One phase of a servo motor's current enters through this contact: 2.5 A continuous, 9.3 A at peak, 200 V. Datum: the floor of the plug's socket in the connector, measured along the contact.

- Above the floor: the cable's plug grips a round contact of 1 mm, at least 3 mm long. The earth contact reaches 5 mm, and the phases must connect at least 1 mm after it.
- 0 to 4.2 mm below: plastic, moulded round the contact. Plugging and unplugging must not shift it.
- 10.3 to 12.5 mm below: a fork with a 1.1 mm slot, where the contact is soldered. It is pushed in endways, without a view.
- 15.2 mm below: the potting resin ends, and the live end must stay well covered.
- The plug may be changed many times; 90 °C.
- 300,000 a year.

Plug, plastic and fork lie in one line, so a straight round pin does the whole job and needs no joint between. It is headed from 1 mm brass wire in one blow, and plated with gold over nickel for the plug. At 2.5 A the 0.785 mm² section carries 3.2 A/mm².

The tip stands 3.5 mm above the floor. That gives the plug its grip and leaves the earth contact 1.5 mm ahead. Its edge is tapered, to enter the plug's spring.

A collar, 1.3 mm across and 0.4 mm thick, lies 1.4 to 1.8 mm below the floor. The plastic closes round it and takes the push and pull of the plug.

The tail ends 13.5 mm below the floor, about 1 mm past the fork, with at least 1.7 mm of resin beyond it. Its point narrows to 0.4 mm and finds the 1.1 mm slot by itself.

CAD program (CadQuery, mm):

```python
"""Contact pin."""

import cadquery as cq

LEAD_IN = 0.3
BASE_H = 3.2
PIN_D, PIN_TIP, PIN_TAIL = 1, 3.5, 13.5  # above and below the shroud's floor
PIN_COLLAR, PIN_COLLAR_T = 0.15, 0.4  # it keys a pin in the moulding


def section(*points):
    """Half a section, (radius, z), to be revolved about z."""
    return cq.Workplane("XZ").polyline(points).close()


def pin_section(d, stem, tail):
    """(radius, z) from the points of its tail, past the collar, to the tip; z = 0 is the shroud's floor."""
    r, edge, collar = d / 2, d / 5, stem / 2 + PIN_COLLAR
    under, over = (-BASE_H - PIN_COLLAR_T) / 2, (PIN_COLLAR_T - BASE_H) / 2
    return [*tail, (stem / 2, under), (collar, under), (collar, over), (r, over), (r, PIN_TIP - 2 * edge), (r - edge, PIN_TIP), (0, PIN_TIP)]


def contact_pin_section():
    """Its pointed tail reaches the fork on the connection ring."""
    return pin_section(PIN_D, PIN_D, [(0, -PIN_TAIL), (PIN_D / 2 - LEAD_IN, -PIN_TAIL), (PIN_D / 2, 2 * LEAD_IN - PIN_TAIL)])


def make_contact_pin():
    return section(*contact_pin_section()).revolve(360, (0, 0, 0), (0, 1, 0))


result = make_contact_pin()
```
